Two equal spur gears in a robot's wrist stand 100 mm apart, and one must drive the other. Design the wheel that runs between them.

Both have 25 teeth, module 2, 20 degrees. Your axis is midway, in line with theirs. Take zero at the boss that carries your bearing: their teeth lie from 1 to 15 mm.

The bearing is a double-row ball bearing 15 x 35 x 15.9. Its inner ring stands on the boss and is held there by a pin with a 20 mm head, which begins at 15.9 mm. Your wheel must stay on the outer ring. A cover closes the room at 23 mm.

The drive's peak is 36 N m at either neighbour, in both directions, so every tooth is bent both ways. Grease fills the room. 400 a year.

Midway between axes 100 mm apart, at module 2, the wheel has 25 teeth as well. Each mesh presses with 36 / 0.025 = 1,440 N, and both push the same way, so the bearing carries 2.9 kN.

The teeth are bent both ways and wear on both flanks. I take 16MnCr5, turned, hobbed and case-hardened, with a 14 mm face that matches the neighbours.

The bore is 34.98 mm, a press fit on the outer ring. It is ground or hard-turned to that size after hardening, since the quench can widen it by 0.035 mm, more than the press fit has. Between bore and tooth roots 5 mm of steel remains, two and a half modules.

The bearing is wider than the teeth, so a 42 mm hub goes on beyond them to 17.5 mm. In it a lip, 1.6 mm thick, stops the outer ring. Its 31 mm opening lets the pin's 20 mm head pass, and 5.5 mm stays free to the cover.

The part in CadQuery (millimetres):

```python
"""Near idler. Here z = 0 is where the teeth begin, 1 mm above the boss from which the brief measures."""

import math
import cadquery as cq

LEAD = 0.5
TIGHT = 0.02
BACKLASH = 0.02
GROWTH = 0.001  # of a gear in the quench; the spur gears' flanks aren't ground, so they are hobbed thinner by what it takes of the backlash


def spaced(count, first=0.0):
    return [first + 360 * k / count for k in range(count)]


BEARINGS = {"3202": (15, 35, 15.9)}
WRIST_MODULE, SPUR_WIDE, NEAR_TEETH = 2, 14, 25
NEAR_GEARS = 68


def polar(r, angle, at=(0, 0)):
    return at[0] + r * math.cos(math.radians(angle)), at[1] + r * math.sin(math.radians(angle))


def thinning(teeth):
    """What is hobbed off each tooth of a spur gear, in modules."""
    return round(BACKLASH + GROWTH * teeth * math.tan(math.radians(20)), 3)


def flank(module, teeth, thinned=BACKLASH):
    """Radius and half angle of an involute tooth, from root to tip."""
    r = module * teeth / 2
    base, involute = r * math.cos(math.radians(20)), lambda a: math.tan(a) - a
    half = lambda at: math.degrees((math.pi / 2 - thinned) * module / (2 * r) + involute(math.radians(20)) - involute(math.acos(min(base / at, 1))))
    start = max(base, r - 1.25 * module)
    return [(at, half(at)) for at in (r - 1.25 * module, start, (start + r + module) / 2, r + module)]


def toothed(module, teeth):
    rows, sketch = flank(module, teeth, thinning(teeth)), cq.Workplane("XY")
    for k, a in enumerate(spaced(teeth)):
        up, down = [polar(r, a - h) for r, h in rows], [polar(r, a + h) for r, h in rows[::-1]]
        sketch = sketch.lineTo(*up[0]) if k else sketch.moveTo(*up[0])
        sketch = (
            sketch.lineTo(*up[1])
            .threePointArc(up[2], up[3])
            .lineTo(*down[0])
            .threePointArc(down[1], down[2])
            .lineTo(*down[3])
        )
    return sketch.close()


def tip(module, teeth):
    return module * (teeth + 2)


IDLER_SEAT = NEAR_GEARS - 1  # the top of the boss under the near idler's bearing
IDLER_RACE = BEARINGS["3202"]
IDLER_LIP = IDLER_SEAT - NEAR_GEARS + IDLER_RACE[2]

outside = tip(WRIST_MODULE, NEAR_TEETH) / 2
hub = 42 / 2
seat = (IDLER_RACE[1] - TIGHT) / 2
lip = 31 / 2
top = IDLER_LIP + 1.6

# The turned half section (radius, length), with its square outside corners broken
blank = (
    cq.Workplane("XZ")
    .polyline([
        (seat + LEAD, 0),
        (outside - LEAD, 0),
        (outside, LEAD),
        (outside, SPUR_WIDE - LEAD),
        (outside - LEAD, SPUR_WIDE),
        (hub, SPUR_WIDE),
        (hub, top - LEAD),
        (hub - LEAD, top),
        (lip + LEAD, top),
        (lip, top - LEAD),
        (lip, IDLER_LIP + LEAD),
        (lip + LEAD, IDLER_LIP),
        (seat, IDLER_LIP),
        (seat, LEAD),
    ])
    .close()
    .revolve(360, (0, 0, 0), (0, 1, 0))
)

# The hub is smaller than the root of the teeth, so they can run past it
result = blank.intersect(toothed(WRIST_MODULE, NEAR_TEETH).extrude(top + 1))
```
